A battery pack of 0.4 kg sits in a well in a mower that shakes over rough lawn. Something has to stop it rattling upward against the ceiling.
- Datum: centre of the pack's top, 84.8 x 71.6 mm, in two halves that meet at y 0.
- Gap from pack to ceiling: 2.4 mm at y ±10, 2.6 mm at y ±28, because the top slopes a little to each end.
- A connector comes through the ceiling; keep clear of y −9 to 9.
- One pad for each half of the pack; it stays on the pack when that is taken out.
- The pack's cover is closed by hand, so the pad must give easily.
- Dry, warm when charging.
- 60,000 a year, two in each mower.

Foam suits a gap that varies: it fills 2.4 to 2.6 mm alike and adds little force when the cover is closed. I take 3 mm sheet, which is squeezed by 0.4 to 0.6 mm, or 14 to 20%. That keeps it in touch with the ceiling when the pack is shaken.

The pad is 60 x 18 mm and lies from y 10 to 28, so it clears the connector by 1 mm. Its length spreads the force over most of the pack's width, and one pad on each side keeps the pack from rocking about the connector. The sheet has an acrylic adhesive film on its underside, which holds the pad on the pack, also when that is warm. It is a plain rectangle with 3 mm corners, cut from sheet on a steel-rule die, since rounded corners peel less easily than sharp ones.

CAD program (FreeCAD, mm):

```python
"""Pack pad on the half toward -y, its glued face at z = 0; the other half takes the same pad, turned by 180 degrees about z."""

import FreeCAD as App
import Part
from FreeCAD import Vector

PACK_PAD = (-30, 30, -28, -10, 3)

x0, x1, y0, y1, height = PACK_PAD
foam = Part.makeBox(x1 - x0, y1 - y0, height, Vector(x0, y0, 0))
foam = foam.makeFillet(3, [e for e in foam.Edges if e.BoundBox.ZLength > height / 2])

result = foam
Part.show(result)
```
